We need a cover for the top of a long machine body that works under dripping resin. Datum: the body's axis, with y = 0 at its rear end; the body is 974 mm long.

- It sits on a 40 mm wide tube whose outer face is 104 mm above the axis. Seven M5 threaded inserts, with heads 0.5 mm proud, lie on the centre line at y = 43 and every 148 mm after.
- Similar covers on both sides meet it at the 45-degree planes; leave about 16 mm between edges.
- Moving arms come out along those planes: 25 mm wide up to y = 225, 42 mm wide from 233 to 263, 25 mm wide on to 370, and 25 mm wide from 885 to the front.
- Lamp slides pass 107 mm from the axis, measured along either diagonal.
- An M8 air probe stands at x = -28, y = 13.

It takes light knocks and is not a handle. 30 a year.

This is a long, light cover with cut-outs, so I laser it from 1.21 mm 5052-H32 and make two 45-degree bends. The alloy bends without cracking at a 1.5 mm inside radius.

The flat top is 76 mm wide and rests on the insert heads at 104.5 mm. Each wing lies 101.6 mm out along its diagonal, 5 mm inside the passing slides, and stops 8 mm short of the 45-degree plane. That leaves the 16 mm gap to the next cover.

Where arms come out, the wings are cut back to 15.5 mm from the plane for the 25 mm arms, 26 mm for the 42 mm part, and 18 mm along the stretch ahead of it. All cuts are made in the flat.

The sheet is 988 mm long, so it overhangs the body by 7 mm at each end. Seven 5.5 mm holes take the screws and one 8.5 mm hole the probe.

The part in CadQuery (millimetres):

```python
"""Top shield."""

import math
import cadquery as cq

CLEAR = {3: 3.4, 4: 4.5, 5: 5.5, 6: 6.6, 8: 8.5}
FRAME_L = 974
TUBE = 40
TUBE_R = 64
TUBE_OUT = TUBE_R + TUBE
SHIELD_T, SHIELD_FACE, SHIELD_BEND, SHIELD_OVER = 1.21, 76, 1.5, 7
RIVET_HEAD_T = 0.5
SHIELD_R = TUBE_OUT + RIVET_HEAD_T
SHIELD_SCREWS = [43 + 148 * k for k in range(7)]
SHIELD_SEAM = 8  # half the gap between two shields
REAR_SLOT = [(15.5, -SHIELD_OVER - 1), (15.5, 228, 2), (26, 228, 4), (26, 268, 4), (18, 268, 2), (18, 373, 4)]
FRONT_SLOT = [(15.5, 882, 4), (15.5, FRAME_L + SHIELD_OVER + 1)]
PROBE_AT = (-28, 13)


def cos(angle):
    return math.cos(math.radians(angle))


def tan(angle):
    return math.tan(math.radians(angle))


WING_R = (SHIELD_FACE / 2 + SHIELD_R + SHIELD_T) * cos(45)


def outline(corners):
    """A closed outline as a sketch; a third number rounds that corner."""
    points = [c[:2] for c in corners]
    sketch = cq.Sketch().polygon([*points, points[0]])
    for x, y, *radius in corners:
        if radius:
            corner = cq.selectors.NearestToPointSelector((x, y, 0))
            sketch = sketch.reset().vertices(corner).fillet(radius[0])
    return sketch.reset()


def both_sides(half):
    """An outline that is symmetric about x = 0, from its right half."""
    return [*half, *[(-x, *rest) for x, *rest in reversed(half)]]


top, reach = SHIELD_R + SHIELD_T, SHIELD_FACE / 2
inner = reach - SHIELD_T * tan(22.5)
tips = [((r - SHIELD_SEAM) * cos(45), (r + SHIELD_SEAM) * cos(45)) for r in (WING_R, WING_R - SHIELD_T)]

cover = (
    cq.Workplane("XZ", origin=(0, -SHIELD_OVER, 0))
    .polyline(both_sides([(reach, top), *tips, (inner, SHIELD_R)]))
    .close()
    .extrude(-FRAME_L - 2 * SHIELD_OVER)
    .edges("|Y").edges(">>Z[-2]").fillet(SHIELD_BEND)
    .edges("|Y").edges(">>Z").fillet(SHIELD_BEND + SHIELD_T)
)

for s in (-1, 1):
    slots = (
        cq.Workplane(cq.Plane(origin=(0, 0, 0), xDir=(1, 0, -s), normal=(s, 0, 1)))
        .workplane(offset=WING_R + 1)
        .placeSketch(outline(both_sides(REAR_SLOT)), outline(both_sides(FRONT_SLOT)))
        .extrude(-SHIELD_T - 2)
    )
    cover = cover.cut(slots)

cover = (
    cover.faces(">Z").workplane(origin=(0, 0, top))
    .pushPoints([(0, y) for y in SHIELD_SCREWS])
    .hole(CLEAR[5], SHIELD_T)
    .faces(">Z").workplane(origin=(0, 0, top))
    .pushPoints([PROBE_AT])
    .hole(CLEAR[8], SHIELD_T)
)

result = cover
```
